A robot's column turns more than once round. At the end of its travel, this part pushes the nose of a loose ring against a fixed buffer and so halts the column.

Datum: the column's axis; depths count down from the reducer flange that the part hangs from.

- Column: must stop 188° either way from straight ahead, where this part stands at the rear.
- Nose: ±9° wide, with radial sides, 66 to 91 mm deep. Buffers halt its middle 44° either side of the front.
- Flange: four M16 screws at radius 262, at ±7.5° and ±22.5°, and two 20 mm pin holes at ±15°.
- Free room: radius 241 to 302.
- Load: 17.5 kNm drive torque, with a blow before it; four times that without breaking.
- 400 a year.

The angles fix the width. The column has turned 188° when the cam's side meets the nose: 180 + 44 - 9 - 188 = 27, so the cam spans ±27°. Its radial ends meet the nose flat.

It fills the room from radius 244 to 300 and hangs 89 mm deep, covering 23 mm of the nose. At mean radius 272 the torque presses with 64 kN on about 23 x 44 mm, or 64 MPa. Four times that is 254 MPa, which C45 bears.

Four M16 at 130 kN hold 78 kN by friction. A blow can exceed that, so a round 20 mm dowel takes the rest. The second pin is a diamond pin, relieved toward the first, so the two never fight over hole spacing. It keeps the cam from turning.

The cam is milled from a sawn block, half of the outline from each side, with 6 mm corners, and blackened.

The model, in CadQuery:

```python
"""Stop cam, modelled upside down: z = 0 is its face on the reducer flange, and z counts the depth below that. Its middle lies on +x."""

import math
import cadquery as cq

CLEARANCE = {16: 17.5}
DOWEL_FIT = 0.02  # tight in the cam, free in the reducer


def polar(r, angle):
    return r * math.cos(math.radians(angle)), r * math.sin(math.radians(angle))


CASE_CIRCLE, CASE_COUNT, CASE_M = 262, 24, 16
CASE_STEP = 360 / CASE_COUNT

CAM_INNER, CAM_OUTER, CAM_HALF, CAM_HEIGHT, CAM_DOWEL_D = 244, 300, 27, 89, 20

cam = (
    cq.Workplane("XY")
    .moveTo(*polar(CAM_INNER, -CAM_HALF))
    .lineTo(*polar(CAM_OUTER, -CAM_HALF))
    .threePointArc((CAM_OUTER, 0), polar(CAM_OUTER, CAM_HALF))
    .lineTo(*polar(CAM_INNER, CAM_HALF))
    .threePointArc((CAM_INNER, 0), polar(CAM_INNER, -CAM_HALF))
    .close()
    .extrude(CAM_HEIGHT)
    .edges("|Z")
    .fillet(6)
)

# screws
cam = (
    cam.faces(">Z")
    .workplane(origin=(0, 0, 0))
    .polarArray(CASE_CIRCLE, -1.5 * CASE_STEP, 3 * CASE_STEP, 4)
    .hole(CLEARANCE[CASE_M])
)

# a round dowel takes the blow; a diamond pin, relieved toward it, keeps the cam from turning
cam = (
    cam.faces("<Z")
    .workplane(origin=(0, 0, 0))
    .polarArray(CASE_CIRCLE, -15, 30, 2)
    .hole(CAM_DOWEL_D - DOWEL_FIT, CAM_DOWEL_D + 1)
)

result = cam
```
